The working head of a dredging robot hangs on the arm by three pins. Two of these parts, side by side, form the fork for the upper one.

Datum: the pin's axis, u forward along the arm, v up.

- Arm: the flat front of an 80 × 80 square tube with a 4 mm wall, 43 behind the datum and centred on it in height.
- Pin: 25 mm (24.96 actual), with 60 between its head and its end washer.
- Head: a boss 40 across and 38.5 long turns on the pin in assembly. It needs 1.5 of side play.
- Load: 5.3 kN forward or back on the pin, shared by the two parts, when the lift is at full pressure and the head is caught.
- The pin must go in by hand, through both parts in line.
- 60 a year; wet, with sand.

The fork must be 38.5 + 1.5 = 40 wide inside and 60 outside, so each cheek is 10 mm thick. Flat 304 plate from the laser does this, and it welds straight to the stainless tube.

The lug is a 24 mm radius round the pin, widening to 64 at the tube. The wide root spreads the load over most of the 80 mm face and stays inside the tube's rounded corners. Beside the hole, 48 − 25 = 23 mm of plate remains, so 2.65 kN gives 2,650 / 230 = 12 MPa. The pin presses on the hole with about 11 MPa.

Two welded cheeks never end up quite in line. The hole is therefore drilled and reamed to 25.03 through both after welding, which leaves the pin 0.07 of play. A small lead-in on both faces helps the pin find the second cheek.

The part in CadQuery (millimetres):

```python
"""Top lug."""

import math
import cadquery as cq


def polar(radius, angle, centre=(0, 0)):
    return (centre[0] + radius * math.cos(math.radians(angle)), centre[1] + radius * math.sin(math.radians(angle)))


ARM_TO = 432
POST_T = 10
PIN_D = 25
PIN_HOLE = PIN_D + 0.03
UPPER_PIN = (475, 75)

reach = UPPER_PIN[0] - ARM_TO
lead_in = (round(PIN_HOLE + 1) - PIN_HOLE) / 2

result = (
    cq.Workplane("XY")
    .moveTo(-reach, -32)
    .lineTo(*polar(24, -80))
    .threePointArc((24, 0), polar(24, 80))
    .lineTo(-reach, 32)
    .close()
    .extrude(POST_T)
    .faces(">Z")
    .workplane(origin=(0, 0, POST_T))
    .hole(PIN_HOLE)
    # a lead-in on both faces
    .edges("%CIRCLE")
    .edges(cq.selectors.RadiusNthSelector(0))
    .chamfer(lead_in)
)
```
